A 3.2 kg camera turret hangs from the ceiling of a recess in a drone's belly. I want the piece between its pan drive and that ceiling. Datum: the pan axis, x to port, y aft.

The drive stands on top of it. Its housing has a 50 mm spigot, 2.5 high, a 66 mm flange and four M3 threads on a 59 mm circle, at 45° to x. A 44 mm shaft flange turns inside the spigot. The turning fork lies only 3 mm below this piece, so at most 1 mm may hang down.

Overhead, the ceiling has a 76 mm hole for the drive. A soft ring outside it, out to 92 mm, must be squeezed evenly to keep water out. Four M4 screws come down through rubber bushes at x=±65, y=±38 and end in this piece. The recess is 170 mm across there.

Landings reach 4.5 g. Make 40 a year.

Two jobs shape it: a round face for the seal and a reach to four screws. A 92 mm disc backs the soft ring, and four arms 16 mm wide run out to the screws. Their tips lie 83 mm from the axis, inside the 85 mm recess. A full disc of that size would only add weight.

It is flat, so I laser-cut it from 4 mm 6061. At 4.5 g the turret pulls with 141 N, or 35 N per arm. With 29 mm of lever at the disc's edge that is about 24 MPa.

The thickness really comes from the screws. The M4 threads are cut in the arms and get 4 mm of engagement, so no nuts stand out below. The M3 screws into the drive are countersunk from underneath and lie flush, because the fork passes 3 mm away.

A 50.2 mm bore centres the drive's spigot, and the shaft's flange turns in it.

CAD program (FreeCAD, mm):

```python
"""Turret plate. z = 0 is its underside."""

import math
import FreeCAD as App
import Part
from FreeCAD import Vector

GLUE = 0.1
CLEAR = {2.2: 2.5, 2.9: 3.2, 3: 3.4, 4: 4.5, 5: 5.5, 6: 6.6}  # clearance holes
TURRET_PLATE = (92, 4)
TURRET_SCREWS = (130, 76)
DRIVE_PCD = 59
DRIVE_SPIGOT = (50, 45, 4.5)


def slot(length, width, height):
    """A slot along X, centred on the origin; length is between the centres of its ends."""
    x, r = length / 2, width / 2
    outline = Part.Wire([
        Part.LineSegment(Vector(-x, -r, 0), Vector(x, -r, 0)).toShape(),
        Part.Arc(Vector(x, -r, 0), Vector(x + r, 0, 0), Vector(x, r, 0)).toShape(),
        Part.LineSegment(Vector(x, r, 0), Vector(-x, r, 0)).toShape(),
        Part.Arc(Vector(-x, r, 0), Vector(-x - r, 0, 0), Vector(-x, -r, 0)).toShape(),
    ])
    return Part.Face(outline).extrude(Vector(0, 0, height))


def turret_spider():
    """A disc with an arm to each of the turret's four bushes."""
    angle = math.degrees(math.atan2(*TURRET_SCREWS[::-1]))
    disc = Part.makeCylinder(TURRET_PLATE[0] / 2, TURRET_PLATE[1])
    disc.rotate(Vector(0, 0, 0), Vector(0, 0, 1), angle)  # the seam lies inside an arm
    arms = []
    for side in (1, -1):
        arm = slot(math.hypot(*TURRET_SCREWS), 16, TURRET_PLATE[1])
        arm.rotate(Vector(0, 0, 0), Vector(0, 0, 1), side * angle)
        arms.append(arm)
    return disc.multiFuse(arms).removeSplitter()


def countersink(d):
    """Hole and seat for an ISO 10642 screw whose head lies at the origin, pointing up."""
    head, hole = 2.24 * d / 2, CLEAR[d] / 2
    seat = Part.makeCone(head, hole, head - hole)
    shank = Part.makeCylinder(hole, 6 - (head - hole), Vector(0, 0, head - hole))
    return seat.fuse(shank)


plate = turret_spider()
# upright edges where the arms meet the disc
corners = [e for e in plate.Edges
           if abs(e.CenterOfMass.z - TURRET_PLATE[1] / 2) < 0.01
           and math.hypot(e.CenterOfMass.x, e.CenterOfMass.y) < TURRET_PLATE[0] / 2 + 1]
plate = plate.makeFillet(5, corners)

cuts = [Part.makeCylinder(DRIVE_SPIGOT[0] / 2 + GLUE, TURRET_PLATE[1] + 2, Vector(0, 0, -1))]
for x in (-TURRET_SCREWS[0] / 2, TURRET_SCREWS[0] / 2):
    for y in (-TURRET_SCREWS[1] / 2, TURRET_SCREWS[1] / 2):
        cuts.append(Part.makeCylinder(2, TURRET_PLATE[1] + 2, Vector(x, y, -1)))  # tapped M4
for angle in (45, 135, 225, 315):
    a = math.radians(angle)
    cuts.append(countersink(3).translated(Vector(math.cos(a), math.sin(a), 0) * (DRIVE_PCD / 2)))
for tool in cuts:
    plate = plate.cut(tool)

result = plate
Part.show(result)
```
